This part carries a pipetting head up and down two fixed 12 mm shafts; 400 a year.

Datum: lift screw's axis at the head plate's underside; x right, y rear, z up, mm.

- Shafts: x ±52, y 0. Ball bushes 12 x 21 x 30, 410 N each.
- Lift nut, on top: barrel 16 x 16, four M3 on a 23 circle. Screw: 10.
- Head plate: M4 at x ±28, y −15 and 11; 3 mm pins at x ±28, y −2.
- Stop collars meet the underside at z −70.
- Magnet slide stops against the front, y −22. Its 6 mm rods, fixed at their far ends, enter 7 at x ±40, z −61. Sensor: M3 at x 26.5 and 45.5, z −41. Stop screw, set from behind: x −30.5, z −55.
- Flag pin, 2 mm: left end, y 0, z −8.
- Cable clip: M4 at x −62.3, y 18, z −42.

Tips push up with 200 N at y −88. Room: x ±71.

The tips' push sets the bush spacing. 200 N at 88 mm is 17.6 N m, or 8.8 N m per shaft. Two bushes end to end have centres 30 mm apart and would take 293 N each. A 6 mm gap, kept by a loose spacer ring between the bushes, makes that 36 mm and 244 N, against 410 N.

I mill the part from a 6061-T6 block of 136 x 40 x 70 mm. Both 21 mm bush seats are bored from above in one set-up, so they are parallel. They are 66.2 mm deep for 66 mm of bushes and gap. A 3.8 mm floor with a 14 mm hole stays below, and 5.5 mm of wall beside each seat.

The nut's barrel gets a 16.5 mm bore, 18 mm deep, and the screw passes through 14 mm. The magnet rods are located at their far ends, so their holes here are 6.1 mm and don't fight them. A 5 mm hole right through lets a key reach the stop screw.

CAD program (build123d, mm):

```python
"""Head carriage. The brief's datum lies at (0, 88, 97) here; the axes point the same way."""

from math import cos, radians, sin
from build123d import *

SHEET = 1.5
LANE_X = 228
SCREW_BACK = 88
UPRIGHT_T = 10
UPRIGHT_X = (141, 309.5)
PARTITION_X = UPRIGHT_X[0] - UPRIGHT_T / 2 - SHEET
PIN_BORE = 2.98
FLAG_D = 2
HEAD_TOP = 97
CARRIAGE_HALF = 68
CARRIAGE_Y = (66, 106)
CARRIAGE_LOW = 27
SHAFT_X = 52
BUSH_D = 21
BUSH_L = 30
BUSH_GAP = 6
Z_NUT_CIRCLE = 23
Z_FLAG_UP = 89
M_UP = 36
M_ROD_X = 40
M_ROD_D = 6
M_ROD_SEAT = 7
BAR_SCREWS = 6
M_STOP_X, M_FLAG_X, M_SENSOR_UP = -30.5, 36, 56
SENSOR_HOLES = (-9.5, 9.5)
LARGE_CLIP = 8
CLIP_T = 1.2
CLIP_POST = (7.1, 14)
LOOP_X = PARTITION_X + CLIP_POST[1] + CLIP_T + LARGE_CLIP / 2
HEAD_CLIP_UP = 55
PITCH = {3: 0.5, 4: 0.7, 5: 0.8, 6: 1, 8: 1.25}
DOWN = (0, 0, -1)
RIGHT = (1, 0, 0)
FRONT = (0, -1, 0)
REAR = (0, 1, 0)
STAND = (Align.CENTER, Align.CENTER, Align.MIN)


def toward(point, way, side=None):
    """A place whose z points along way."""
    return Plane(point, x_dir=side, z_dir=way).location


def ring_of(d, count=4, start=45):
    return [(d / 2 * cos(radians(start + k * 360 / count)), d / 2 * sin(radians(start + k * 360 / count))) for k in range(count)]


def clip_reach(d):
    """From a P-clip's cable to its screw."""
    return d / 2 + 8


HEAD_CARRIAGE_PINS = [(x, 86) for x in (-28, 28)]
HEAD_PLATE_HOLES = [(x, y) for x in (-28, 28) for y in (73, 99)]


def block(x, y, z, mode=Mode.ADD):
    with Locations((sum(x) / 2, sum(y) / 2, sum(z) / 2)):
        Box(abs(x[1] - x[0]), abs(y[1] - y[0]), abs(z[1] - z[0]), mode=mode)


def bore(points, way, d, depth):
    with Locations(*[toward(p, way) for p in points]):
        Cylinder(d / 2, depth, align=STAND, mode=Mode.SUBTRACT)


def tap(points, way, size, depth):
    """A blind thread, drilled three pitches deeper."""
    bore(points, way, size, depth)
    bore(points, way, size - PITCH[size], depth + 3 * PITCH[size])


def level(points, z):
    return [(x, y, z) for x, y in points]


with BuildPart() as carriage:
    block((-CARRIAGE_HALF, CARRIAGE_HALF), CARRIAGE_Y, (CARRIAGE_LOW, HEAD_TOP))
    shafts = [(side * SHAFT_X, SCREW_BACK, HEAD_TOP) for side in (-1, 1)]
    bore(shafts, DOWN, BUSH_D, 2 * BUSH_L + BUSH_GAP + 0.2)
    bore(shafts + [(0, SCREW_BACK, HEAD_TOP)], DOWN, 14, HEAD_TOP)
    bore([(0, SCREW_BACK, HEAD_TOP)], DOWN, 16.5, 18)
    tap([(x, SCREW_BACK + y, HEAD_TOP) for x, y in ring_of(Z_NUT_CIRCLE)], DOWN, 3, 7)
    tap(level(HEAD_PLATE_HOLES, HEAD_TOP), DOWN, 4, 10)
    bore(level(HEAD_CARRIAGE_PINS, HEAD_TOP), DOWN, PIN_BORE, 7)
    bore([(side * M_ROD_X, CARRIAGE_Y[0], M_UP) for side in (-1, 1)], REAR, M_ROD_D + 0.1, M_ROD_SEAT + 0.5)
    tap([(M_FLAG_X + x, CARRIAGE_Y[0], M_SENSOR_UP) for x in SENSOR_HOLES], REAR, 3, 6)
    bore([(-CARRIAGE_HALF, SCREW_BACK, Z_FLAG_UP)], RIGHT, FLAG_D, 4)
    bore([(M_STOP_X, CARRIAGE_Y[0], M_UP + BAR_SCREWS)], REAR, 5, CARRIAGE_Y[1] - CARRIAGE_Y[0])  # a key reaches the magnet's stop screw
    tap([(LOOP_X + clip_reach(LARGE_CLIP) - LANE_X, CARRIAGE_Y[1], HEAD_CLIP_UP)], FRONT, 4, 8)

result = carriage.part
```
